This piece closes the foot of a stacker's lifting ram, which has its upper stop inside, works at up to 180 bar and presses down on a 10 mm floor plate with 22.6 kN. From the floor plate upwards: a 13.5 mm hole in the plate lies under the ram's axis, two opposite Rc 3/8 hose connections are needed at 45 mm, a tube of 60 mm outside and 50 mm inside diameter begins at 70 mm and must join pressure-tight, and the plunger's guide comes to rest on a flat face at 80 mm. Oil flows at 7 l/min, half of it up into this ram and half on to a second one, and 120 pieces are made a year.

The base has to be a pressure vessel's end, an oil junction and a foot at once. A solid slug of S355 bar, turned to the tube's 60 mm, does all three and welds well to the tube.

A 10 mm spigot of 49.6 mm diameter centres the tube for welding, and its end is the rest for the plunger's guide. When the plunger stands against its upper stop, the weld carries the pressure on the whole 50 mm bore: 35 kN, or 41 MPa on the tube's section. That counts on a weld through the whole 5 mm wall, and a square shoulder at 70 mm would leave no groove for one. The shoulder's outer edge therefore has a chamfer of 4 mm at 45°. The 1 mm of flat that is left under the wall seats the tube and melts into the weld's root, which the spigot backs.

One cross bore, right through at 45 mm, makes both ports, so oil for the second ram passes straight across. It is drawn at 16.7 mm, the major diameter of the Rc 3/8 thread; in the shop it is drilled just under 15 mm and taper-tapped from both ends, as a 16.7 mm drill would leave nothing to tap. A 10 mm bore leads up from it, where 3.5 l/min runs at 0.7 m/s. An M12 thread in the foot takes a screw from below. Its drilled hole stops about 11 mm short of the cross bore, so no oil can leak past the screw.

The part in CadQuery (millimetres):

```python
"""Ram base."""

import cadquery as cq

PITCH = {3: 0.5, 4: 0.7, 5: 0.8, 6: 1, 8: 1.25, 10: 1.5, 12: 1.75, 16: 2}
RAM_OD = 60
RAM_ID = 50
RAM_BASE = 70
RAM_SPIGOT = 10
WELD_GROOVE = 4  # chamfer at the shoulder, for a weld through the tube's whole wall
PORT_Z = 45
PORT_D = 16.7
GUIDE_Z = RAM_BASE + RAM_SPIGOT


def tap(d, depth):
    """Blind tapped hole up from the origin: the thread at its major diameter, and the tap drill's run-on."""
    thread = cq.Workplane("XY").circle(d / 2).extrude(depth)
    drill = cq.Workplane("XY").circle(round(d - PITCH[d] + 0.01, 1) / 2).extrude(depth + 3 * PITCH[d])
    return thread.union(drill)


r, spigot = RAM_OD / 2, RAM_ID / 2 - 0.2
base = (
    cq.Workplane("XZ")
    .polyline([
        (0, 0),
        (r - 1, 0),
        (r, 1),
        (r, RAM_BASE - WELD_GROOVE),
        (r - WELD_GROOVE, RAM_BASE),
        (spigot, RAM_BASE),
        (spigot, GUIDE_Z - 1),
        (spigot - 1, GUIDE_Z),
        (0, GUIDE_Z),
    ])
    .close()
    .revolve(360, (0, 0, 0), (0, 1, 0))
)
base = base.cut(tap(12, 20))
base = base.cut(cq.Workplane("XY", origin=(0, 0, PORT_Z)).circle(10 / 2).extrude(GUIDE_Z - PORT_Z))
base = base.cut(cq.Workplane("YZ", origin=(0, 0, PORT_Z)).circle(PORT_D / 2).extrude(RAM_OD, both=True))

result = base
```
